A freezer door stops at 90 degrees against a stop plate bolted on its top edge. That edge is only 0.91 mm sheet. This part lies under the sheet and gives the bolts their hold.

Positions are from the hinge axis, at the door's upper face; "in" is towards the handle.

- M6 x 16 bolts come down through the 4.76 mm stop plate and the sheet. They stand at 7 mm out and 13 mm rearward, 35 mm in, and 57 mm in.
- On the axis, a 12 mm bush reaches 1.2 mm below the upper face, and a 10 mm pivot pin 4 mm.
- Room inside the door: 15 mm outward, 20 mm forward, 21 mm rearward.
- Load: 150 N at the handle, 591 mm from the axis, turns the stop plate with 89 N m.
- Foam buries the part for good, yet the stop plate must come off and go on again. During foaming, core pins keep the bolts' holes free to 13 mm below the upper face, and the room round the pivot pin too.
- Quantity: 3,000 a year.

Nobody can hold a nut inside the foam, so the thread has to be in this part. The door's sheet is thinner than one turn of an M6 thread. I use a plate of 6.35 mm S235, which gives slightly more than one bolt diameter of thread. The bolts reach 10.3 mm below the sheet and so use all of it.

One plate of 80 x 36 mm takes all three bolts and keeps them in place together. It stops 0.6 mm short of the door's side. A 13 mm hole on the axis clears bush and pivot pin.

Clamped tight, the bolts hold an estimated 100 N m by friction against the 89, which is thin and has to be tested. If the joint slips, the bolts alone carry the torque, about their common centre 28.3 mm in and 4.3 mm rearward, for the door does not touch the bush. They stand 36.4, 8 and 29 mm from that centre, and the one 7 mm out takes most: 89,000 x 36.4 / (36.4² + 8² + 29²) = 1,450 N. On the plate that is 1,450 / (6 x 6.35) = 38 MPa.

The outline is laser-cut, and the threads are drilled and tapped in a jig. Zinc plating, 8 µm thick, protects them without clogging them as powder coat would.

The part in OpenSCAD (millimetres):

```openscad
// Stop backing. The origin is on the hinge axis at the plate's underside,
// 7.26 mm below the door's upper face; x points outward, y rearward, z up.

$fn = 96;

T_PLATE = 6.35;
BUSH_D = 12;
STOP_HOLES = [[7, 13], [-35, 0], [-57, 0]];

eps = 0.01;

module backing(bore, holes) { // tapped M6
    difference() {
        linear_extrude(T_PLATE)
            translate([-25.5, 1])
                offset(r = 4)
                    square([80 - 2 * 4, 36 - 2 * 4], center = true);
        translate([0, 0, -eps])
            cylinder(d = bore, h = T_PLATE + 2 * eps);
        for (p = holes)
            translate([p[0], p[1], -eps])
                cylinder(r = 3, h = T_PLATE + 2 * eps);
    }
}

backing(BUSH_D + 1, STOP_HOLES);
```
